Design the body between the gripper's coupling and its palm. It holds the motor and the worm's bearing. Heights are from the robot's tool face, along the tool axis.

- Coupling: ends at 19.8, 75 across, 59 inside; four M4 on a 66 circle at 68, 112, 248 and 292°; 3 mm dowels on it at 30 and 180°.
- Motor: flange 45 across, seated at 35, four M3 on 39.
- Worm bearing: 32 × 9, from 41.5 to 50.5, pushed toward the fingers with 1,100 N. A loose sleeve, 31.9 across and 6.4 long, holds it from below and rests on the motor's flange.
- Palm: 24 thick, starts at 52.5; M3 at (±24.8, ±8.8), dowels at (±19.5, −8.8).
- Ring-shaped board, 57 across, below the motor's seat: M2.5 at (18, 18), (−18, −18) and (18, −18).
- Lamp: 3 mm, at 90°, height 23.5.
- Camera lead: at (0, 26).

Dry indoor use, 1,500 a year.

The worm runs well only if motor and bearing share an axis. Turning 6061-T6 lets me cut the motor's seat and the 32 mm bearing bore from the same side in one clamping; the screw holes are milled after. That makes the seat square to the bore, but a flat seat doesn't centre the motor. Its 6 mm shaft does, plugged into the worm, so the four M3 are tightened only once it is in.

The lower half is a skirt 8 mm thick, which gives the M4 screws room and leaves 59 mm inside for the board. From 35 to 52.5 mm the body is solid round the bearing. A 2 mm lip with a 23 mm hole stops the bearing. Over its 32 mm rim, 1,100 N shears it at 1,100 / (π × 32 × 2) = 5.5 MPa.

The M4 heads sink 5.2 mm into the top, so the gripper comes off from the finger side. The camera stands over two of them, at height 58, and is unscrewed first. The palm's screws go in from below and are hidden by the coupling. Two 4 mm ridges run along the palm's faces and blend into them.

The part in build123d (millimetres):

```python
"""Gripper base."""

from math import cos, radians, sin
from types import SimpleNamespace
from build123d import *

LEAD_IN = 0.4
PILOT = 0.02
GRIPPER_R = 37.5
COUPLING_END = 19.8
BASE_END = 52.5
CAMERA_LEAD = (0, 26)
GRIPPER_ROOM = 29.5
BASE_CIRCLE = 66
MOTOR_FACE = 35
PALM_SCREW_SEAT = 40
MOTOR_CIRCLE = 39
CONTROLLER_SCREWS = ((18, 18), (-18, -18), (18, -18))
LAMP_D, LAMP_Z, LAMP_ANGLE = 3, 23.5, 90
GRIPPER_DOWEL, DOWEL_LENGTH, BASE_DOWELS, PALM_DOWEL_X = 3, 8, (30, 180), 19.5
BLEND_R, BLEND_END = 4, 29  # between base and palm
PALM_T = 12
PALM_FEET = ((-24.8, 8.8), (24.8, 8.8))
WORM_BEARING = 41.5
THRUST = SimpleNamespace(shaft=15, bearing_d=32, bearing_w=9, inner_ring=20.4)  # 6002, for the worm's 1,100 N
CLEAR = {2: 2.4, 2.5: 2.9, 3: 3.4, 4: 4.5, 6: 6.6}
UP = (Align.CENTER, Align.CENTER, Align.MIN)


def polar(r, angle, z=0):
    return r * cos(radians(angle)), r * sin(radians(angle)), z


def half_section(points):
    """Half of a turned piece, from (radius, z) or (radius, z, corner radius)."""
    with BuildSketch(Plane.XZ) as section:
        with BuildLine():
            Polyline(*[p[:2] for p in points], close=True)
        make_face()
        for r, z, corner in (p for p in points if len(p) > 2):
            fillet(section.vertices().sort_by_distance((r, z, 0))[0], corner)
    return section.sketch


def circle_of(d, n, z=0, start=0):
    return [Pos(polar(d / 2, start + k * 360 / n, z)) for k in range(n)]


def turned(profile):
    outside, inside = profile
    return half_section(outside + inside[::-1])


def base_screws(z):
    return [Pos(polar(BASE_CIRCLE / 2, a, z)) for a in (68, 112, 248, 292)]


def base_dowels(z):  # not opposite each other: the gripper fits one way round
    return [Pos(polar(BASE_CIRCLE / 2, a, z)) for a in BASE_DOWELS]


def palm_dowels(z):
    return [Pos(x, -PALM_FEET[0][1], z) for x in (-PALM_DOWEL_X, PALM_DOWEL_X)]


LAMP = Rot(0, 0, LAMP_ANGLE) * Pos(GRIPPER_R, 0, LAMP_Z) * Rot(0, 90, 0)
BASE_SCREW_SEAT = COUPLING_END + 27.5


def gripper_base_profile():
    r, seat, lip = GRIPPER_R, THRUST.bearing_d / 2, 11.5
    return ([(r - 0.5, COUPLING_END), (r, COUPLING_END + 0.5), (r, BASE_END, 2.5), (BLEND_END, BASE_END), (BLEND_END - 2, BASE_END + BLEND_R)],
            [(GRIPPER_ROOM, COUPLING_END), (GRIPPER_ROOM, MOTOR_FACE), (seat + LEAD_IN, MOTOR_FACE), (seat, MOTOR_FACE + LEAD_IN), (seat, WORM_BEARING + THRUST.bearing_w), (lip, WORM_BEARING + THRUST.bearing_w), (lip, BASE_END + BLEND_R)])


def palm_feet(z):
    return [Pos(x, side * y, z) for side in (1, -1) for x, y in PALM_FEET]


PALM_SEAT, BLEND_FROM = PALM_T + 0.1, PALM_T + 0.9

with BuildPart() as base:
    revolve(turned(gripper_base_profile()), Axis.Z)
    with BuildSketch(Plane.YZ):  # two ridges stay, which blend into the palm's faces
        with Locations((0, BASE_END + 10)):
            Rectangle(2 * PALM_SEAT, 20)
        with Locations(*[(side * (BLEND_FROM + 20), BASE_END + 10) for side in (-1, 1)]):
            RectangleRounded(40, 20, BLEND_R)
    extrude(amount=GRIPPER_R, both=True, mode=Mode.SUBTRACT)
    with Locations(*base_dowels(COUPLING_END), *palm_dowels(BASE_END)):
        Cylinder((GRIPPER_DOWEL + PILOT) / 2, DOWEL_LENGTH + 1, mode=Mode.SUBTRACT)
    with Locations(*[(x, y, MOTOR_FACE) for x, y in CONTROLLER_SCREWS]):
        Cylinder(1.25, 7.5, align=UP, mode=Mode.SUBTRACT)
    with Locations(LAMP):
        Cylinder(LAMP_D / 2, 20, mode=Mode.SUBTRACT)
    with Locations(*base_screws(BASE_END)):
        CounterBoreHole(CLEAR[4] / 2, 3.7, BASE_END - BASE_SCREW_SEAT)
    with Locations(*palm_feet(MOTOR_FACE)):
        Cylinder(CLEAR[3] / 2, BASE_END, align=UP, mode=Mode.SUBTRACT)
        Cylinder(3, PALM_SCREW_SEAT - MOTOR_FACE, align=UP, mode=Mode.SUBTRACT)
    with Locations(*circle_of(MOTOR_CIRCLE, 4, MOTOR_FACE, 45)):
        Cylinder(1.5, 7, align=UP, mode=Mode.SUBTRACT)
    with Locations((*CAMERA_LEAD, MOTOR_FACE)):
        Cylinder(3.4, BASE_END, align=UP, mode=Mode.SUBTRACT)

result = base.part
```
